- Display panel of a rack power unit; it also carries the control board.
- Datum: panel centre, front of the 1.5 mm metal cover; mm.
- Cover opening 106.6 × 41.6, corner radius 3. M3 screws from the front at (±59, ±20.5).
- Control board 118 × 48, its face 16 behind the datum. 2.9 tapping screws at x = -46, 20, 54.5, y = ±14.
- On the board: screen area 26 × 27 at (-14, 0), needing a 32 × 33 × 0.5 window; two jacks 16.6 × 16.2 at (38, ±9.5), 0.5 proud of the datum; lamps, 3 diameter, at (-39, -7), (-39, 0), (-39, 7); key caps, 7 diameter, at (10, ±8); reset stem, 3.5 diameter, at (-47, 0), its top level with the datum.
- Room: 65 toward -x; 55 wide inside the cover.
- 100 N push on the face. Flame-retardant; -5 to 45 °C.
- 5,000 a year.

Openings, board posts and screw bosses all in one piece call for a moulding. I use PC-ABS V0, tough and flame-retardant, with the cavity forming the face and the core the pocket and posts.

A raised panel, 106 × 41 mm, fills the cover's opening with 0.3 mm a side and stands 1 mm proud, so the jacks' faces and the reset stem lie below it. Behind the cover a flange, 128 × 50 mm, takes brass inserts for the four M3 screws.

The face is 2 mm thick and much cut up by its openings. Two beams, 1.5 mm thick and 8.5 deep, therefore run along the long edges from screw to screw and carry a push.

Six posts set the board 16 mm down. Four stand on the face; the two at x = 54.5 stand on the flange, beyond the jacks. The window lies in a recess 0.5 mm deep, flush with the face. The other openings have 0.3 to 0.4 mm of play a side.

CAD program (CadQuery, mm):

```python
"""Bezel."""

import cadquery as cq

SHEET = 1.5
DRAFT = 0.5
WALL = 1.5
PLATE = 2
PROUD = 1
FLANGE_W, FLANGE_Z, SCREW_Y = 50, -SHEET - PLATE, 20.5
INSERT_D, INSERT_H = 4, 5
POST_D = 6.3
PILOT_D = 2.4
PANEL_L = 106
PANEL_W = 41
PANEL_R = 3
PANEL_SPAN, BEAM_Y, BEAM_Z = PANEL_L + 12, 24, -12
PANEL_SCREWS = [(x * PANEL_SPAN / 2, y * SCREW_Y) for x in (-1, 1) for y in (-1, 1)]
SCREEN_X, SCREEN, GLASS, GLASS_T = -14, (26, 27), (32, 33), 0.5
LAMPS = [(-39, y) for y in (-7, 0, 7)]
KEYS, RESET = [(10, -8), (10, 8)], (-47, 0)
KEY_D = 7
STEM_D = 3.5
JACKS = [(38, 9.5), (38, -9.5)]
JACK = (16.6, 16.2)
CONTROL_Z = -16
POSTS = [(x, y) for x in (-46, 20, 54.5) for y in (-14, 14)]


def drafted(outline, z0, z1, angle=DRAFT, radius=0, places=((0, 0),)):
    """Prisms that have the outline at z0 and narrow toward z1, where their edges may be rounded."""
    prism = cq.Workplane("XY").pushPoints(places).placeSketch(outline).extrude(abs(z1 - z0), taper=angle)
    if radius:
        prism = prism.faces(">Z").edges().fillet(radius)
    if z1 < z0:
        prism = prism.mirror("XY")
    return prism.translate((0, 0, z0))


def oblong(length, width, radius):
    return cq.Sketch().rect(length, width).vertices().fillet(radius).reset()


def disc(diameter):
    return cq.Sketch().circle(diameter / 2)


def flange(start, end, screws):
    """The plate that lies behind the cover, with bosses for heat-set inserts"""
    middle = [((start + end) / 2, 0)]
    return (
        drafted(oblong(end - start, FLANGE_W, 3), FLANGE_Z, -SHEET, 1, places=middle)
        .union(drafted(disc(2 * INSERT_D), FLANGE_Z, -SHEET - INSERT_H - 1 - WALL, places=screws))
        .cut(drafted(disc(INSERT_D + 0.04), -SHEET, -SHEET - INSERT_H - 1, 0.6, places=screws))
    )


inside = PROUD - PLATE
beams = [(0, -BEAM_Y), (0, BEAM_Y)]
bezel = (
    flange(-PANEL_SPAN / 2 - 5, PANEL_SPAN / 2 + 5, PANEL_SCREWS)
    # beams carry a push from screw to screw
    .union(drafted(oblong(PANEL_SPAN, WALL, 0.5), FLANGE_Z, BEAM_Z, places=beams))
    .union(drafted(oblong(PANEL_L, PANEL_W, PANEL_R), -SHEET, PROUD, 1, 0.6))
    .cut(drafted(oblong(PANEL_L - 2 * PLATE, PANEL_W - 2 * PLATE, 1), FLANGE_Z, inside, 1, 0.5))
)

for posts, root in ((POSTS[:4], inside), (POSTS[4:], FLANGE_Z)):  # the last two stand on the flange, beyond the jacks
    bezel = bezel.union(drafted(disc(POST_D), root, CONTROL_Z, 0.7, places=posts))
    bezel = bezel.cut(drafted(disc(PILOT_D), CONTROL_Z, root - 0.5, 0.6, places=posts))

bezel = bezel.cut(
    drafted(oblong(GLASS[0] + 0.5, GLASS[1] + 0.5, 2), PROUD, PROUD - GLASS_T, 1, places=[(SCREEN_X, 0)])
)
openings = [([(SCREEN_X, 0)], oblong(*SCREEN, 1)), (JACKS, oblong(JACK[0] + 0.8, JACK[1] + 0.8, 0.5)),
            (KEYS, disc(KEY_D + 0.8)), ([RESET], disc(STEM_D + 0.8)), (LAMPS, disc(3.6))]
for places, outline in openings:
    bezel = bezel.cut(drafted(outline, PROUD, inside, 1, places=places))

result = bezel
```
